The friction ring of a motor's holding brake is formed on a steel disc, 126 mm in diameter and 3.04 mm thick, which has twelve 5 mm holes at radius 57 mm. Springs squeeze it with 1716 N between two flat steel rings, and it must hold at least 50 N m even when its friction has dropped to 0.3. With the brake released those rings stand 6.7 mm apart, of which 0.2 mm must be air; six 9 mm posts stand round it at radius 71 mm from the axis. It stays dry, gets warm (about 100 °C), and is needed 3,000 times a year.

Torque grows with radius, so the ring goes as far out as the posts allow. They reach in to 66.5 mm; a 131 mm outside leaves 1 mm. With a 104 mm bore the mean radius is about 59 mm, and two faces hold 2 x 0.3 x 1716 x 0.059 = 61 N m. Pressure is only about 0.35 MPa.

A phenolic-bonded compound stands the heat and is pressed hot directly round the disc. It fills the twelve holes and closes round the rim by 2.5 mm, so both faces are one piece locked to the steel. The edges lean by 2° to leave the mould.

Pressing alone would not hold the air gap, so both faces are turned afterwards to 6.5 mm overall. That leaves 1.73 mm on each side of the disc.

The model, in CadQuery:

```python
"""Brake lining."""

import math
import cadquery as cq

DRAFT_IN = 2
LINING_D = 131
LINING_BORE = 104
FRICTION_T = 6.5
DISC_D, DISC_T, DISC_HOLES, DISC_HOLE_D = 126, 3.04, (57, 12, 0), 5
LINING_T = (FRICTION_T - DISC_T) / 2


def lean(depth, angle=DRAFT_IN):
    return depth * math.tan(math.radians(angle))


def make_brake_disc():
    radius, count, start = DISC_HOLES
    return (
        cq.Workplane("XY")
        .circle(DISC_D / 2)
        .polarArray(radius, start, 360, count)
        .circle(DISC_HOLE_D / 2)
        .extrude(DISC_T)
    )


stock = 0

inner, outer, thick = LINING_BORE / 2, LINING_D / 2, LINING_T + stock
side = [(inner, DISC_T / 2), (inner + lean(thick), DISC_T / 2 + thick), (outer - lean(DISC_T / 2 + thick), DISC_T / 2 + thick)]
lining = (
    cq.Workplane("XZ")
    .polyline([*[(r, DISC_T / 2 + z) for r, z in side], (outer, DISC_T / 2), *[(r, DISC_T / 2 - z) for r, z in side[::-1]]])
    .close()
    .revolve(360, (0, 0), (0, 1))
    .cut(make_brake_disc())
)

result = lining
```
